Between a drive motor's face and a wall of 8 mm grid beams on a toy robot car there is a gap of 4.2 mm, and this plate fills it, steadies the wheel axle and ties the wall's upper beam to its lower ones. Measured from the axle (4.7 mm across, with a 5.9 x 1.2 mm collar, cut flat 0.6 mm deep on one side and centred about on the joint with the beams), long pins of 4.8 mm pass 8 mm to either side and 8 mm above, and a short pin from the beam side, with a 5.9 mm collar half sunk in each block, comes 16 mm above. The axle presses with 26 N across and 5 N along; 20,000 are needed yearly, for reuse with other cross axles of 4.7 mm, with arms 1.86 mm wide, as well.

The plate is 3.9 mm thick, which leaves 0.15 mm on either side in the 4.2 mm gap. The pins form an inverted T, wide at the axle and narrow at the top, and a triangle encloses them.

Collars come only from the beam side, so the round holes are counterbored there, 6.2 x 0.8 mm, and plain on the motor side. That keeps 3.1 mm of bearing length for the axle: 26 N on a cross arm 1.86 mm wide is 4.5 MPa. The collar's thrust of 5 N lands on about 7 mm² of counterbore floor, 0.7 MPa.

ABS, injection moulded and parted at mid-thickness, suits such stresses. Two windows leave sloping bars about 3 mm wide and keep the plate from having broad solid areas. Straight window walls would drag on the mould, so they open by 0.6 degrees from mid-thickness toward both faces, like the other walls; that takes only 0.02 mm from a bar's edge. The base corners carry cross holes for axles in other builds.

CAD program (FreeCAD, mm):

```python
"""Triangle."""

import math
import FreeCAD as App
import Part
from FreeCAD import Vector

DRAFT = 0.6  # degrees, on moulded walls
LEAN = math.tan(math.radians(DRAFT))
PITCH = 8
BEAM_T, BEAM_W, THIN_T = 7.8, 7.4, 3.9
HOLE_D, SINK_D, SINK_DEEP = 4.9, 6.2, 0.8
CROSS_D, CROSS_ARM = 4.8, 1.8


def polygon(*points):
    """A closed wire through points."""
    return Part.makePolygon([*points, points[0]])


def turned(*outline):
    """A solid of revolution about z from (radius, z) corners."""
    profile = Part.Face(polygon(*[Vector(r, 0, z) for r, z in outline]))
    return profile.revolve(Vector(0, 0, 0), Vector(0, 0, 1), 360)


def drafted(outline, thick, grow):
    """A solid about z = 0 whose outline(offset) is offset by grow at both ends."""
    sections = []
    for z, offset in ((-thick / 2, grow), (0, 0), (thick / 2, grow)):
        sections.append(outline(offset).translated(Vector(0, 0, z)))
    return Part.makeLoft(sections, True, True)


def pin_hole(thick=BEAM_T):
    """A pin hole along z, narrowest in its middle and counterbored at both ends; in a thin plate, at +z only."""
    def half(end):
        step = end - SINK_DEEP
        return [(HOLE_D / 2 + step * LEAN, step), (SINK_D / 2 - SINK_DEEP * LEAN, step), (SINK_D / 2, end), (0, end)]

    return turned(*[(r, -z) for r, z in half(BEAM_T / 2)[::-1]], (HOLE_D / 2, 0), *half(thick / 2))


def cross_hole(thick=BEAM_T):
    """An axle hole along z, narrowest in its middle."""
    def bar(length, width):
        def outline(offset):
            x, y = length / 2 + offset, width / 2 + offset
            return polygon(Vector(-x, -y, 0), Vector(x, -y, 0), Vector(x, y, 0), Vector(-x, y, 0))

        return drafted(outline, thick, thick / 2 * LEAN)

    return bar(CROSS_D, CROSS_ARM).fuse(bar(CROSS_ARM, CROSS_D)).removeSplitter()


def make_triangle():
    """The thin plate between a motor and the side beams, about the drive axle's hole; counterbored on the beams' side"""
    reach, r = 2 * PITCH, BEAM_W / 2

    def outline(offset):
        radius = r + offset

        def on_corner(x, y, angle):
            a = math.radians(angle)
            return Vector(x + radius * math.cos(a), y + radius * math.sin(a), 0)

        corners = [(reach, 0, -90, 45), (0, reach, 45, 135), (-reach, 0, 135, 270)]
        edges = []
        last = on_corner(-reach, 0, 270)
        for x, y, start, end in corners:
            first = on_corner(x, y, start)
            edges.append(Part.LineSegment(last, first).toShape())
            last = on_corner(x, y, end)
            edges.append(Part.Arc(first, on_corner(x, y, (start + end) / 2), last).toShape())
        return Part.Wire(edges)

    def window(way):
        def window_outline(offset):
            low = 4.4 - offset
            high = 12.5 + offset * (1 + math.sqrt(2))
            points = [Vector(way * low, low, 0), Vector(way * high, low, 0), Vector(way * low, high, 0)]
            return polygon(*points[::way])

        return drafted(window_outline, THIN_T, THIN_T / 2 * LEAN)

    part = drafted(outline, THIN_T, -THIN_T / 2 * LEAN)
    for x, y in ((-PITCH, 0), (0, 0), (PITCH, 0), (0, PITCH), (0, reach)):
        part = part.cut(pin_hole(THIN_T).translated(Vector(x, y, 0)))
    for x in (-reach, reach):
        part = part.cut(cross_hole(THIN_T).translated(Vector(x, 0, 0)))
    for way in (1, -1):  # windows, narrowest in their middle
        part = part.cut(window(way))
    return part


result = make_triangle()
Part.show(result)
```
